Design the sliding piece that links a slotted driver to an orbiting bearing, in a hand-turned drive. It must settle along the slot by itself, so that errors in the crank's throw load nothing. Datum: the bearing's lower face.

- Bearing: 10 x 15 x 4 mm, shielded, from 0 to 4. Its outer ring is fixed in this piece; the inner ring and the shields stay free.
- A 9.995 mm spigot stands in the bearing and reaches 6.1.
- Slot: steel, 17 mm wide, roof at 7.2. The driver is lowered over this piece.
- Wave spring: 15.4 outside, 12.5 inside, 25 N at 2.1 mm high, between this piece and the roof.
- The slot's walls push with 62 N, in either direction. Lash at 6.5 mm radius should stay below 0.3 degrees.
- In air, baked at 100 °C, and not greased again.
- 500 a year.

Lash sets the outside diameter. At 6.5 mm radius, 0.3 degrees is 0.034 mm, so I turn the shoe to 16.97 mm, 0.03 under the slot. It is round, so it needs no alignment in the slot. But only 0.004 mm is left for the errors of shoe and slot together, and ±0.01 mm on the shoe alone could bring the lash to 0.35 degrees. So both tolerances must run towards a smaller gap: the shoe 16.97 +0.01/0 mm, the slot 17 0/-0.01 mm. The gap is then 0.01 to 0.03 mm and the lash at most 0.26 degrees, which takes a careful finishing cut on both. Pressing in the bearing widens the shoe by up to about 0.006 mm, as its wall is only 1 mm thick. That still leaves 0.004 mm to slide, but only if the bearing seat is never bored under 14.99 mm.

CuSn12 bronze slides on steel with little grease and doesn't gall, which suits small settling movements under 62 N.

The bearing seat is 14.99 mm, a light press. Above it, a relief 13.8 mm across and 0.3 mm deep keeps the shoulder off the shields, and a 10.6 mm hole clears the spigot by 0.3 mm.

The spring's seat lies at 5.1 mm, which gives it exactly its 2.1 mm below the roof. A 12.2 mm collar centres it and ends at 6.6 mm, so 0.6 mm is left before the shoe can meet the roof. The 0.6 mm chamfer on the upper edge leads the slot over the shoe.

The model, in CadQuery:

```python
"""Compensator."""

import cadquery as cq

PLAY = 0.03  # a slip fit's clearance, off the shaft
GRIP = 0.01  # a pressed bearing ring's interference, against creep; shoulders hold it in place
BREAK = 0.2  # broken edges
ORBIT_D = 15
ORBIT_W = 4
SLOT_W = 17
COMPENSATOR_D, COMPENSATOR_L, COMPENSATOR_BORE, COMPENSATOR_LEAD_IN = SLOT_W - PLAY, 6.6, 10.6, 0.6
SHIELD_RELIEF_D, SHIELD_RELIEF, SPRING_SEAT, SPRING_GUIDE_D = 13.8, 0.3, 5.1, 12.2

ring = (
    cq.Workplane("XY")
    .circle(COMPENSATOR_D / 2)
    .extrude(SPRING_SEAT)
    .faces(">Z")
    .edges()
    .chamfer(COMPENSATOR_LEAD_IN)
    .faces(">Z")
    .workplane()
    .circle(SPRING_GUIDE_D / 2)
    .extrude(COMPENSATOR_L - SPRING_SEAT)
    .faces("<Z")
    .workplane()
    .hole(ORBIT_D - GRIP, ORBIT_W)
    .faces("<Z")
    .workplane()
    .hole(SHIELD_RELIEF_D, ORBIT_W + SHIELD_RELIEF)
    .faces("<Z")
    .workplane()
    .hole(COMPENSATOR_BORE)
    .faces("<Z")
    .edges(cq.selectors.RadiusNthSelector(0))
    .chamfer(BREAK)
)

result = ring
```
